- The end of a levelling rod on a palletizing robot. It swings on a fixed pin and carries up to 11 kN along the rod.
- Datum: the eye's middle plane, on the pin's axis.
- Two taper roller bearings, 25 x 52 x 16.25 mm, sit back to back with their outer faces at ±23.25 mm. Outside each lies a lip seal, 35 x 52 x 7 mm.
- The pin's flange begins 34 mm from the middle on one side, its end cap 33 mm on the other. Both stand still while the eye swings.
- The rod is a steel tube, 57 x 3 mm, square to the pin.
- The bearings are regreased in service, in a dusty hall.
- 300 a year, two per robot.

The eye has to house two bearings and two seals and join a thin steel tube. It is turned from S355, which welds well to the tube, whose end is coped to the eye's round side.

- Length is 64 mm: 1 mm or more clear of flange and cap, and wider than the tube, so the whole weld lands on the eye.
- Seats of 51.97 mm grip the outer rings. They run from ±7 mm to the ends, so bearing and seal share one bore. The weld would pull them out of round and out of line, so seats and shoulders are turned with 0.5 mm of stock left on, and bored to size once both eyes are welded to the tube.
- A 46 mm bore between them leaves a shoulder 3 mm high for each outer ring.
- The outside is 82 mm. That leaves 15 mm round the seats, where 11 kN over two sides of 15 x 64 mm is only 6 MPa.
- An M10 x 1 port in the middle, square to the rod, feeds grease between the bearings.

CAD program (OpenSCAD, mm):

```openscad
/* Rod eye. */

$fn = 180;
eps = 0.01;

LEAD_IN = 0.8;
GRIP = 0.03;  // off the bore that grips a bearing's outer ring: N7
ROD_BEARING = 52;  // outer diameter
ROD_EYE = 82;
ROD_EYE_HALF = 32;
ROD_SHOULDER = 7;
ROD_EYE_BORE = 46;
GREASE_PORT = 10;

// Leads grease in between an eye's two bearings; it leaves past the seals, whose lips point outward.
module eye_port(radius, angle, inside) {
    depth = radius - inside / 2 + 1;
    rotate([0, 0, angle])
        translate([radius - depth, 0, 0])
            rotate([0, 90, 0])
                cylinder(d = GREASE_PORT, h = depth + 2);
}

// A round bar about z, bevelled at both ends.
module bevelled_rod(d, half, bevel) {
    hull() {
        cylinder(d = d, h = 2 * (half - bevel), center = true);
        cylinder(d = d - 2 * bevel, h = 2 * half, center = true);
    }
}

// A bearing's seat, from the shoulder up to the bevelled mouth.
module bearing_seat() {
    d = ROD_BEARING - GRIP;
    translate([0, 0, ROD_SHOULDER])
        cylinder(d = d, h = ROD_EYE_HALF - ROD_SHOULDER + eps);
    translate([0, 0, ROD_EYE_HALF - LEAD_IN])
        cylinder(d1 = d, d2 = d + 2 * (LEAD_IN + eps), h = LEAD_IN + eps);
}

difference() {
    bevelled_rod(ROD_EYE, ROD_EYE_HALF, LEAD_IN);
    cylinder(d = ROD_EYE_BORE, h = 2 * ROD_SHOULDER + 2, center = true);
    for (way = [0, 1])
        mirror([0, 0, way])
            bearing_seat();
    eye_port(ROD_EYE / 2, 90, ROD_EYE_BORE);
}
```
